A winding drum turns on a fixed pin at each end. The pin joins a 2 mm steel wall, which has a 6.6 mm hole for an M6 screw, to a 6000 ball bearing in the drum: 10 mm bore, 8 mm wide, inner ring about 15 mm across. The drum's end, flush with the bearing, must stay 3 mm from the wall. The pin doesn't turn and carries up to 160 N across its axis. It works in a dry ceiling void; 2,000 are needed a year.

This is a small stepped pin for bar work, so I turn it from free-cutting steel 11SMnPb30 and zinc plate it. A 3 mm collar sets the gap to the wall. It is 14 mm across: wide enough to seat on the bearing's inner ring, but short of that ring's edge, so it never rubs on the turning part.

The journal is 10.005 mm, a light press in the bearing, and ends flush with the bearing's far side. A 0.5 mm chamfer starts it into the bore.

An M6 thread runs through the middle and draws the collar against the wall. It leaves a 2 mm ring of journal. The load acts 4 mm beyond the collar, so the bending stress there is 640 N mm / 85 mm³, about 8 MPa.

The model, in OpenSCAD:

```openscad
// Idler pin. z = 0 is the wall.

$fn = 96;

SHEET = 2;
HOUSE_Y = 138;
DRUM_Y = 133;
BEARING = [10, 26, 8];  // ball bearing 6000
CHAMFER = 0.5;
PIN_COLLAR = 14;
IDLER_GAP = HOUSE_Y - SHEET - DRUM_Y;
JOURNAL = BEARING[0] + 0.005;
BORE = 6;
EPS = 0.01;

module pin() {
    top = IDLER_GAP + BEARING[2];

    difference() {
        rotate_extrude()
            polygon([
                [0, 0],
                [PIN_COLLAR / 2, 0],
                [PIN_COLLAR / 2, IDLER_GAP],
                [JOURNAL / 2, IDLER_GAP],
                [JOURNAL / 2, top - CHAMFER],
                [JOURNAL / 2 - CHAMFER, top],
                [0, top]
            ]);
        translate([0, 0, -EPS])
            cylinder(d = BORE, h = top + 2 * EPS);
    }
}

pin();
```
